Behind a motor's cable connector is a hole through which the fitter guides wires, and it needs a removable plug that keeps dust out. From the outer face the hole is 14.5 mm across for 3.35 mm, with a 20° lead-in over the first 1.2 mm that opens to 15.4, then M14 × 1 to a depth of 6.8 mm, where the wiring space begins. The seal is an O-ring of 12 × 1.5 mm, the edge of a screw boss lies 12.8 mm below the hole's axis, no pressure acts on the plug, and 10,000 are needed a year.

With no pressure to hold, what matters is that the ring goes in undamaged and the plug ends short of the wires. I turn it from 6061-T6 bar, which suits a round part with a fine thread.

The O-ring's groove starts 1.2 mm under the head, so the ring ends up wholly on the cylinder behind the lead-in. Its floor is 12.1 mm across. That leaves 1.2 mm for the 1.5 mm cord, a squeeze of a fifth. On the way in, the ring measures 15.1 mm and meets the cone, not its 15.4 mm edge.

The thread is 3.4 mm long and ends 6.75 mm under the head, just inside the wall. The head is 21 mm across and 1.6 thick. It covers the lead-in and clears the boss by 2.3 mm. A 5 mm hexagon socket, 3 mm deep, is broached over a drilled hole that gives the chips somewhere to go.

The model, in FreeCAD:

```python
"""Elbow cap. Closes the wiring hole behind the cable connector; its O-ring lies in the thread's relief."""

import math

import FreeCAD as App
import Part
from FreeCAD import Vector

LEAD = 0.5  # lead-in chamfers
GLAND_W = 2.15
GLAND_DEPTH = 1.2
CAP_D, CAP_T = 21, 1.6
CAP_THREAD_D, CAP_THREAD_L, CAP_SOCKET, CAP_SOCKET_DEPTH = 14, 3.4, 5, 3
CAP_SEAT_D = 14.5
CAP_LEAD_L = 1.2
CAP_SEAT_L = CAP_LEAD_L + GLAND_W  # the O-ring's groove lies wholly behind the lead-in


def section(points):
    """Half a section through (radius, z), to revolve about z."""
    corners = [Vector(x, 0, z) for x, z in points]
    return Part.Face(Part.makePolygon(corners + corners[:1]))


CAP_GLAND_R = CAP_SEAT_D / 2 - GLAND_DEPTH

r, end = CAP_THREAD_D / 2, -CAP_SEAT_L - CAP_THREAD_L
cap = section([(0, CAP_T), (CAP_D / 2 - LEAD, CAP_T), (CAP_D / 2, CAP_T - LEAD), (CAP_D / 2, 0), (r, 0), (r, -CAP_LEAD_L), (CAP_GLAND_R, -CAP_LEAD_L),
               (CAP_GLAND_R, -CAP_SEAT_L), (r, -CAP_SEAT_L), (r, end + LEAD), (r - LEAD, end), (0, end)]).revolve(Vector(0, 0, 0), Vector(0, 0, 1), 360)

corner_r = CAP_SOCKET / 2 / math.cos(math.pi / 6)
corners = [Vector(corner_r * math.cos(i * math.pi / 3), corner_r * math.sin(i * math.pi / 3), CAP_T) for i in range(6)]
socket = Part.Face(Part.makePolygon(corners + corners[:1])).extrude(Vector(0, 0, -CAP_SOCKET_DEPTH))
cap = cap.cut(socket)
cap = cap.cut(Part.makeCylinder(CAP_SOCKET / 2 - 0.05, CAP_SOCKET_DEPTH + 1, Vector(0, 0, CAP_T), Vector(0, 0, -1)))

result = cap.removeSplitter()
Part.show(result)
```
